Covers close the top and bottom of a surveying telescope's cast body. This part seals one cover against rain and water jets (IP65), and survives being opened at the depot.

Positions are from the body's centre; x is across, y along the telescope.

- The body is 62.4 x 89 mm outside at mid-height, and its sides lean inward by 0.7°. Its rim is thus 61.7 x 88.3 mm where it is highest, with 5.2 mm corners and walls 3.9 to 4.1 mm thick.
- The rim is stepped: 28 mm high beyond y = ±39, 21 mm high within y = ±19, with straight slopes between.
- The cover's wall is 2 mm thick, and follows the rim 0.72 mm above it once screwed down. No hard stop sets this gap.
- Four M2.5 screws at x = ±25.5, y = ±39.7 pass through the joint.
- -20 to +50 °C.
- 6,000 a year.

A strip cut flat would be wrong for this rim: each long side is 2.4 mm longer along its slopes than in plan, and a flat strip wouldn't stay in the steps by itself while the cover goes on. So the gasket is moulded to the stepped shape, in silicone, which stays soft in frost.

It is 1 mm thick, and the 0.72 mm gap squeezes it by 0.28 mm, or 28 %. Only the screws set that gap, for the cover stands on rubber at them too: driven hard, they would crush the gasket at the corners and bow the cover. So each screw is run down until the cover just touches the rubber, and then all four are turned by 0.28 / 0.45 = 0.6 turn, crosswise and in small steps. The depot must do the same. The strip is 2.1 mm wide. It starts 0.7 to 0.8 mm inside the rim's edge, and 1.2 to 1.5 mm of it lies under the cover's 2 mm wall. Squeezed, that part bulges by up to 0.28 x 1.5 / 0.72 / 2 = 0.3 mm on each side, and stays within the joint. A strip that started 0.5 mm further out would have 1.9 mm under the wall, bulge by 0.4 mm, and stand 0.1 to 0.2 mm out of the joint.

At each corner it widens into a ring of 7 mm (7.6 mm would stand 0.1 mm out past the strip) with a 2.9 mm hole. The screws thus pass through rubber and hold the gasket in place, and water that follows a screw meets a seal there too. The mould parts along the same stepped line.

The part in FreeCAD (millimetres):

```python
"""Telescope gasket."""

import math
import FreeCAD as App
import Part
from FreeCAD import Vector

CLEARANCE = {2: 2.4, 2.2: 2.6, 2.5: 2.9, 2.9: 3.3, 3: 3.4}


def outline(points):
    """A face, symmetric in x and y, with an arc through three points (u, v) at each corner."""
    bends = []
    for u, v in ((1, 1), (-1, 1), (-1, -1), (1, -1)):
        bend = [Vector(u * p[0], v * p[1], 0) for p in points]
        bends.append(bend if u * v > 0 else bend[::-1])
    edges = []
    for last, bend in zip(bends[-1:] + bends, bends):
        edges.append(Part.LineSegment(last[2], bend[0]).toShape())
        edges.append(Part.Arc(*bend).toShape())
    return Part.Face(Part.Wire(edges))


def corners_of(size):
    return [(u * size[0] / 2, v * size[1] / 2) for u in (-1, 1) for v in (-1, 1)]


CORE_X = 31.2
CORE_Y = 44.5
CORE_Z = 28
CORE_WAIST = 21
CORE_SEAM = [(-60, CORE_Z), (-39, CORE_Z), (-19, CORE_WAIST), (19, CORE_WAIST), (39, CORE_Z), (60, CORE_Z)]  # (y, z)
SHELL_SCREWS = (51, 79.4)
SHELL_GASKET_T, SHELL_LIFT = 1, 0.72  # the gasket, free and squeezed

low = (SHELL_LIFT - SHELL_GASKET_T) / 2
height = CORE_Z + 2
rim_x, rim_y, rim_radius = CORE_X - 0.5, CORE_Y - 0.6, 5.5
diagonal = math.sqrt(0.5)

# room for the squeezed strip to bulge without showing
x, y, radius = rim_x - 0.5, rim_y - 0.5, rim_radius - 0.5
outer = outline([
    (x, y - radius),
    (x - radius + radius * diagonal, y - radius + radius * diagonal),
    (x - radius, y),
])

# the opening, with a round pad about each screw
x, y = rim_x - 2.6, rim_y - 2.6
screw_x, screw_y = SHELL_SCREWS[0] / 2, SHELL_SCREWS[1] / 2
pad = 3.5  # stays within the strip's outer edge
inner = outline([
    (x, screw_y - math.sqrt(pad**2 - (x - screw_x)**2)),
    (screw_x - pad * diagonal, screw_y - pad * diagonal),
    (screw_x - math.sqrt(pad**2 - (y - screw_y)**2), y),
])

gasket = outer.extrude(Vector(0, 0, height)).cut(inner.extrude(Vector(0, 0, height)))
for u, v in corners_of(SHELL_SCREWS):
    gasket = gasket.cut(Part.makeCylinder(CLEARANCE[2.5] / 2, height + 2, Vector(u, v, -1)))

# the layer that follows the seam
layer = [Vector(-50, v, z + low) for v, z in CORE_SEAM]
layer += [Vector(-50, v, z + low + SHELL_GASKET_T) for v, z in reversed(CORE_SEAM)]
over_seam = Part.Face(Part.makePolygon(layer + layer[:1])).extrude(Vector(100, 0, 0))

result = gasket.common(over_seam)
Part.show(result)
```
